This is the shoulder body of a 1.7 m robot arm: it turns about a vertical axis on one drive cartridge and carries the next joint at its side. Heights count from the lower seam. The cartridge's flange (166 mm across) ends at 13 mm, with a 142 mm pilot above it, twelve M5 holes on a 153 mm circle and two 5 mm dowels there at 0 and 150°. Its circuit board, 124 mm across, lies at 200 mm. A domed cover of 150 mm diameter starts at 198 mm, over a 141 mm rim, and a heat spreader fits inside that rim at 132 mm. Three M3 screws at 60, 180 and 300° hold the cover, and two at 243 and 267° the spreader, all at 202 mm; these angles count from the side axis, anticlockwise as seen from above. The cover's O-ring lies round the top of the rim. The side axis lies at 102.5 mm. There a hub with a 118 mm spigot meets the body 100.5 mm from the vertical axis, held by a clamp that grips a flange 141 mm across and 6.5 mm thick, with a 133 mm neck behind it. Three 5 mm dowels stand 6 mm out of the hub's face, on a 125.5 mm circle at 45, 165 and 300° from the top, anticlockwise as seen from the hub. The hub loads the body with a torque of up to 841 N m about the side axis. Cables pass between both hollows. Yearly need: 120.

Two hollow cylinders meet at right angles, and cables run through both. That is a casting with one core: A356 in sand, machined at its three ends and painted.

The lower end is bored to 142 mm for 19 mm of depth, with a 1 mm lead-in for the cartridge's O-ring. The wall there is 12 mm, enough for the M5 threads on their 153 mm circle. Above it the hollow widens to as much as 149 mm, so only the short seat needs machining.

The hub's torque twists the side neck. Its thinnest place, behind the clamped flange, is 7.5 mm thick and sees about 5 MPa, so stiffness decides. With the general wall of 10 mm the neck twists by about 0.15 mrad, or 0.25 mm at 1.7 m.

A 7 mm fillet joins barrel and neck. The rim is bored to 132 mm, and two countersunk holes let screws draw the heat spreader against it.

The model, in CadQuery:

```python
"""J1 housing."""

import math
import cadquery as cq

SHOULDER_HEIGHT = 152.5  # mounting face to J2
FOOT_HEIGHT = 50  # mounting face to the J1 seam
J2_SEAM = 110
SEAM_GAP = 1
RIM_STEP, RIM_LENGTH, RIM_SCREW_Z, RIM_PLAY = 4.5, 10, 4, 0.3  # the spigot under each cap
SPREADER_WAY = 255
SPREADER_SCREWS = 24
DOWEL_PLAY = 0.15  # round the dowels that only clock a piece which its spigot centres
PITCH = {3: 0.5, 5: 0.8}
CLEARANCE = {3: 3.4, 5: 5.5}  # ISO 273, medium
SUNK_HEAD, SUNK_BY = 2.24, 0.6  # ISO 10642: head over thread; how far it lies under the face

# The joint drive, size 40
clamp_play = 0.5  # room for the clamp to draw in
cord, groove_w = 1.5, 2  # O-rings are greased, and squeezed by 15 to 25%
od, flange_t, flange_pcd, flange_screw, flange_dowel = 166, 13, 153, (5, 20, 12), (5, 12)
case_d, collar = 142, 19
spigot, waist, ridge, coupling, hub_dowel = 118, 133, 141, (3.5, 5, 6.5, 4.5), (5, 12)
rim = 150
z_face = -SEAM_GAP - sum(coupling[:2])  # hub's flange
z_heel = -SEAM_GAP - sum(coupling[:3])  # link's flange
z_link = -SEAM_GAP - sum(coupling) - clamp_play
rim_bore = rim - 4 * RIM_STEP
rim_seal_d = round(rim - 2 * RIM_STEP + RIM_PLAY - 1.75 * cord, 1)
FLANGE_DOWELS = (0, 150)  # degrees: a drive fits its housing one way
HUB_DOWELS = (45, 165, 300)  # degrees: a link fits its hub one way

# A barrel along z round the drive, and a neck along x that takes the next hub. Rows are (diameter, place).
wall, blend, z_neck = 10, 7, SHOULDER_HEIGHT - FOOT_HEIGHT
barrel = [(166, flange_t), (169, 90), (163, 155), (150, 198)]
neck = [(146, 0), (151, 45), (166, J2_SEAM + z_link)]
neck_room = [(126, 0), (132, 70)]
z_rim, reach = barrel[-1][1], J2_SEAM + z_face
top = z_rim + RIM_LENGTH
neck_plane = cq.Plane(origin=(0, 0, z_neck), xDir=(0, 0, 1), normal=(0, 1, 0))


def tan(degrees):
    return math.tan(math.radians(degrees))


def turned(plane, *corners):
    """A turned piece, from the corners (diameter, z) of its half section."""
    points = [(d / 2, z) for d, z in corners]
    return cq.Workplane(plane).polyline(points).close().revolve(360, (0, 0, 0), (0, 1, 0))


def flowing(plane, rows):
    """A turned piece whose outside flows through rows (diameter, z)."""
    curve = [(d / 2, z) for d, z in rows]
    return (
        cq.Workplane(plane)
        .moveTo(*curve[0])
        .spline(curve[1:], includeCurrent=True)
        .lineTo(0, rows[-1][1])
        .lineTo(0, rows[0][1])
        .close()
        .revolve(360, (0, 0, 0), (0, 1, 0))
    )


def drilled(d, depth):
    """A drilled hole with its point, from the origin toward +z."""
    return turned("XZ", (0, 0), (d, 0), (d, depth), (0, depth + d / 2 * tan(31))).val()


def tapped(m, depth):
    """A blind thread; the tap drill goes two and a half pitches further."""
    core, floor = round(m - PITCH[m] + 0.01, 1), depth + 2.5 * PITCH[m]
    return turned("XZ", (0, 0), (m, 0), (m, depth), (core, depth), (core, floor), (0, floor + core / 2 * tan(31))).val()


# The outside as it is cast, between its three machined ends
body = (
    flowing(cq.Plane(origin=(0, 0, 0), xDir=(-1, 0, 0), normal=(0, 1, 0)), barrel)
    .union(flowing(neck_plane, neck))
    .edges()
    .filter(lambda e: e.geomType() != "CIRCLE" and e.BoundingBox().ylen > 1)
    .fillet(blend)
)

# The spigot under the cap
rim_d = rim - 2 * RIM_STEP
body = body.union(
    turned("XZ", (0, z_rim), (rim_d, z_rim), (rim_d, top - groove_w), (rim_seal_d, top - groove_w), (rim_seal_d, top), (0, top))
)

# The flange by which the link is clamped to a hub
x_link, x_heel = J2_SEAM + z_link, J2_SEAM + z_heel
body = body.union(
    turned(neck_plane, (0, x_link), (waist, x_link), (waist, x_heel), (ridge, x_heel), (ridge, reach), (0, reach))
)

# The hollow round the drive: the collar that takes the gear case, the wall, and the rim under the cap
z_collar, wide = flange_t + collar, od + 1 - 2 * wall
body = body.cut(
    turned(
        "XZ",
        (0, flange_t),
        (case_d + 2, flange_t),  # lead-in for the O-ring
        (case_d, flange_t + 1),
        (case_d, z_collar),
        (wide, z_collar + (wide - case_d) / 2),
        *[(d - 2 * wall, z) for d, z in barrel[1:-1]],
        (rim_bore + 2, z_rim - 10),
        (rim_bore, z_rim - 4),
        (rim_bore, top - 0.5),
        (rim_bore + 1, top),
        (0, top),
    )
)

# The hollow of the neck, out to its mouth
floor = x_link - 3
body = body.cut(
    turned(neck_plane, (0, 0), *neck_room, (spigot, floor), (spigot, reach - 0.5), (spigot + 1, reach), (0, reach))
)

# Screws and dowels of the drive's flange
m, length, count = flange_screw
thread = tapped(m, length + m + 1.5 - flange_t)
flange_face = cq.Workplane("XY", origin=(0, 0, flange_t))
body = body.cut(
    flange_face.polarArray(flange_pcd / 2, 180 / count, 360, count).eachpoint(lambda loc: thread.moved(loc), True)
)
reamed = drilled(flange_dowel[0], flange_dowel[1] / 2 + 1)
flange_dowels = [
    (flange_pcd / 2 * math.cos(math.radians(a)), flange_pcd / 2 * math.sin(math.radians(a))) for a in FLANGE_DOWELS
]
body = body.cut(flange_face.pushPoints(flange_dowels).eachpoint(lambda loc: reamed.moved(loc), True))

# The cap's screws
z_screw = z_rim + RIM_SCREW_Z
rim_screw = (
    cq.Workplane("YZ", origin=(rim_d / 2 - RIM_STEP - 1, 0, z_screw)).circle(3 / 2).extrude(RIM_STEP + 3)  # tapped through
)
for angle in (60, 180, 300):
    body = body.cut(rim_screw.rotate((0, 0, 0), (0, 0, 1), angle))

# The two countersunk screws that draw a heat spreader against the housing's rim, under the cap
m = 3
head = SUNK_HEAD * m
room = math.ceil(4 * head + 0.4) / 4
spreader_screw = turned(
    cq.Plane(origin=(rim_d / 2 - SUNK_BY, 0, z_screw), xDir=(0, 0, 1), normal=(0, 1, 0)),
    (0, 1),
    (room, 1),
    (room, (room - head) / 2),
    (CLEARANCE[m], (CLEARANCE[m] - head) / 2),
    (CLEARANCE[m], -RIM_STEP),
    (0, -RIM_STEP),
)
for angle in (SPREADER_WAY - SPREADER_SCREWS / 2, SPREADER_WAY + SPREADER_SCREWS / 2):
    body = body.cut(spreader_screw.rotate((0, 0, 0), (0, 0, 1), angle))

# The dowels between a hub and its link, on their common face
dowel_hole = drilled(hub_dowel[0] + DOWEL_PLAY, hub_dowel[1] / 2 + 1)
dowel_r = (spigot + waist) / 4
hub_dowels = [(dowel_r * math.cos(math.radians(a)), -dowel_r * math.sin(math.radians(a))) for a in HUB_DOWELS]
mouth = cq.Plane(origin=(reach, 0, z_neck), xDir=(0, 0, 1), normal=(-1, 0, 0))  # looks into the neck
body = body.cut(cq.Workplane(mouth).pushPoints(hub_dowels).eachpoint(lambda loc: dowel_hole.moved(loc), True))

result = body
```
